Ten slices stand side by side at a pitch of 0.8 mm in an SFP connector; this one, needed 1,000,000 times a year, holds four contacts 0.2 thick and 0.6 wide on their way from two module cards to the board. From the rear cover (x) and the cage's roof (z), its pocket has a roof at z = 1.9 in front that rises by 0.5 degrees to 1.79 at the rear, with a notch there 2.55 long that rises from z = 1.25 to 1.12, the board at 24.2, and a front wall from x = 12.7 to 13.5 with a 2.84 high window centred on z = 12.1 and teeth 0.4 deep and up to 2.0 high at top and bottom. The contacts leave forward at z = 5.4, 7.2, 17.0 and 18.8, turn down at x = 2.8, 5.7, 8.6 and 11.5, and lie alternately 0.2 either side of the middle; in two of its five places the first and last form 100 ohm pairs with the next slice, and each tail takes about 8 N to press in.

Moulding PPS-GF40 over the four contacts fixes them in one shot and needs no stitching. The slice is 0.78 thick, 0.02 under the pitch. Its faces step by 0.4, so each contact lies in the middle with 0.29 of plastic on either side.

Solid plastic would pull the signal pairs well below 100 ohm. Five air slots, up to 1.2 wide, lie along the first and last contacts, with short ribs between them to share the plastic out.

A hook 0.7 thick and 5.7 long passes the window and catches on the wall's front. It bends 0.33 on the way, a strain of 1.5 x 0.7 x 0.33 / 5.7² = 1.1%. A spur in the roof notch keeps the slice at its pitch, and the front corners are cut back for the teeth. The top edge takes the push when the tails are pressed in.

The part in FreeCAD (millimetres):

```python
"""Wafer A."""

from math import radians, tan

import FreeCAD as App
import Part
from FreeCAD import Vector

T = 0.25
PORT_H = 8.95
L = 61.2
H = 24.2
MID, DECK = H / 2, T + PORT_H
LAP = 0.05  # play toward the rear cover and the teeth
RELIEF = 0.3
DRAFT, WALL = 0.5, 0.8
HOUSING_FACE = L - 47.7
HOUSING_ROOF = 1.9
CARD_ZS = (DECK - 2.9, H - DECK + 2.9)  # middle of each module's card, SFF-8432
PITCH = 0.8
STAGGER = 0.4
WAFER_T = PITCH - 0.02  # the housing sets the pitch, so errors of thickness don't add up
WAFER_FRONT = HOUSING_FACE - WALL
WAFER_REAR = 1.1  # a full wall behind the last tail
TOOTH_L = 0.4
TOOTH_H = 2.0
SPUR_L = 2.5
SPUR_H = 0.6
HEEL_Z, WAFER_KEY, KEY_TIP = 14.0, 2.8, HOUSING_FACE + 1  # the heel bears on the rear cover; key and hook pass the housing's face
HOOK_ROOT, HOOK_T, HOOK_BARB, HOOK_PLAY = 7.8, 0.7, 0.35, 0.02
PINCH_D = 1.0  # a pin holds the second contact in the mould
AIR_W, AIR_XS = 1.2, (3.6, 11.0)  # air slots keep the signal pairs near 100 ohm
AIR_Z, AIR_L, AIR_PITCH = 6.2, 4.7, 5.5  # short ribs share the plastic out evenly along the longest run
AIR_ZS = [(0, AIR_Z + k * AIR_PITCH, AIR_Z + k * AIR_PITCH + AIR_L) for k in range(3)] + [(3, 19.1, 22.2)]  # row, from, to
INSERT_PLAY = 0.02
ROWS = [(card, side) for card in CARD_ZS for side in (-1, 1)]  # the four rows of beams, from roof to board
TAIL_X = 2.1
TAIL_PITCH = 1.45
TAIL_NECK = 0.34
CONTACT_T, TRACE_W, KNEE_R = 0.2, 0.6, 0.25  # in C51100 bronze the longest contact has 30 milliohm
JOG_Z = 22.3  # a pair runs side by side down to here, then parts evenly toward its tails: both are of one length
BEAM_ROOT = 0.6  # from the card's middle to the near edge of each contact


def prism(points, along):
    """A polygon, extruded."""
    return Part.Face(Part.makePolygon([*points, points[0]])).extrude(along)


def plate(y, t, *corners):
    """A plate from y to y + t through corners (u, v) or (u, v, radius)."""
    body = prism([Vector(c[0], y, c[1]) for c in corners], Vector(0, t, 0))
    for u, v, r in [c for c in corners if sum(c[2:])]:
        middle = Vector(u, y + t / 2, v)
        edge = min(body.Edges, key=lambda e: e.CenterOfMass.distanceToPoint(middle))
        body = body.makeFillet(r, [edge])
    return body


def span(u0, u1, v0, v1, r=0):
    """The corners of a rectangle."""
    return (u0, v0, r), (u1, v0, r), (u1, v1, r), (u0, v1, r)


def bent(t, *corners):
    """The corners of a sheet's section along its centre line; each bend is (u, v, inside radius)."""
    points = [Vector(c[0], c[1], 0) for c in corners]
    normals = [Vector(0, 0, 1).cross((b - a).normalize()) for a, b in zip(points, points[1:])]
    left, right = [], []
    for point, corner, n, m in zip(points, corners, [normals[0], *normals], [*normals, normals[-1]]):
        shift, turn = (n + m) * (t / 2 / (1 + n.dot(m))), n.cross(m).z
        left.append((point.x + shift.x, point.y + shift.y, *[r + t * (turn < 0) for r in corner[2:]]))
        right.append((point.x - shift.x, point.y - shift.y, *[r + t * (turn > 0) for r in corner[2:]]))
    return *left, *reversed(right)


def row_y(row):
    """How far a row's contact lies off the middle of its wafer."""
    return STAGGER / 2 * (-1) ** row


def tail_x(row, kind):
    return TAIL_X + (2 * row + kind) * TAIL_PITCH


def knee(row):
    """Where a row's contacts turn from the card toward the board."""
    z, side = ROWS[row]
    return tail_x(row, 0) + TAIL_PITCH / 2, z + side * (BEAM_ROOT + TRACE_W / 2)


def embedded(row, kind, play=0):
    """The outline of a contact inside its wafer."""
    (x, z), r, jog = knee(row), KNEE_R - play, (TAIL_PITCH + TAIL_NECK - TRACE_W) / 2
    foot = x - (-1) ** kind * jog
    return bent(TRACE_W + 2 * play, (WAFER_FRONT, z), (x, z, r), (x, JOG_Z, r), (foot, JOG_Z + jog, r), (foot, H))


def ridge(y, x, z, lean=1):
    """All that lies behind x or above z, with 45 degree flanks; lean=-1 makes it widen with y."""
    far, top, s = 2 * H, y + STAGGER, lean * STAGGER / 2
    behind = prism(
        [Vector(-far, y, -far), Vector(x + s, y, -far), Vector(x - s, top, -far), Vector(-far, top, -far)],
        Vector(0, 0, 2 * far),
    )
    above = prism(
        [Vector(-far, y, -far), Vector(-far, y, z + s), Vector(-far, top, z - s), Vector(-far, top, -far)],
        Vector(2 * far, 0, 0),
    )
    return behind.fuse(above).removeSplitter()


def ridges(y):
    """A wafer's faces step over its first and third contact, so that each contact lies in the middle of the plastic."""
    x0, x1, x2 = [(tail_x(row, 1) + tail_x(row + 1, 0)) / 2 for row in range(3)]
    z0, z1, z2 = CARD_ZS[0], DECK, CARD_ZS[1]
    return ridge(y, x2, z2).cut(ridge(y, x1, z1, lean=-1)).fuse(ridge(y, x0, z0)).removeSplitter()


kind = 0

back, heel, run = -(WAFER_T + STAGGER) / 2, HOUSING_ROOF - (WAFER_FRONT - LAP) * tan(radians(DRAFT)), knee(0)[1]
hook, key, catch = MID - WAFER_KEY / 2, MID + WAFER_KEY / 2, HOUSING_FACE + HOOK_PLAY
depth = WAFER_T + STAGGER

wafer = plate(back, depth, (LAP, heel), (WAFER_FRONT, HOUSING_ROOF), (WAFER_FRONT, H), (WAFER_REAR, H), (WAFER_REAR, HEEL_Z, WALL / 2), (LAP, HEEL_Z))
wafer = wafer.fuse(
    plate(back, depth, (WAFER_FRONT, hook), (catch, hook), (catch, hook - HOOK_BARB), (KEY_TIP, hook + LAP), (KEY_TIP, key - RELIEF), (catch, key), (WAFER_FRONT, key))
)
for z, end in ((hook - WALL, WAFER_FRONT), (hook + HOOK_T, KEY_TIP)):  # slots free the hook
    wafer = wafer.cut(plate(back, depth, (HOOK_ROOT, z, RELIEF), (end, z), (end, z + WALL), (HOOK_ROOT, z + WALL, RELIEF)))
# its spur, and room for the housing's teeth
wafer = wafer.fuse(plate(back, depth, *span(LAP, SPUR_L, HOUSING_ROOF - SPUR_H, HOUSING_ROOF)))
for z0, z1 in ((0, HOUSING_ROOF + TOOTH_H), (H - TOOTH_H - LAP, H)):
    wafer = wafer.cut(plate(back, depth, *span(WAFER_FRONT - TOOTH_L - LAP, WAFER_FRONT, z0, z1)))
wafer = wafer.cut(Part.makeCylinder(PINCH_D / 2, depth, Vector(knee(1)[0], back, MID), Vector(0, 1, 0)))
wafer = wafer.cut(plate(back, depth, *span(*AIR_XS, run - AIR_W / 2, run + AIR_W / 2, KNEE_R)))
for row, z0, z1 in AIR_ZS:  # a full wall stays at the front, where the last beam bears
    x = knee(row)[0]
    wafer = wafer.cut(plate(back, depth, *span(x - AIR_W / 2, min(x + AIR_W / 2, WAFER_FRONT - WALL), z0, z1, KNEE_R)))

stepped = (
    plate(back, WAFER_T, *span(-2 * H, 2 * H, -2 * H, 2 * H))
    .fuse(ridges(back + WAFER_T))
    .cut(ridges(back))
    .removeSplitter()
)
wafer = wafer.common(stepped)

for row in range(len(ROWS)):
    room = CONTACT_T + 2 * INSERT_PLAY
    wafer = wafer.cut(plate(row_y(row) - room / 2, room, *embedded(row, kind, INSERT_PLAY)))

result = wafer.removeSplitter()
Part.show(result)
```
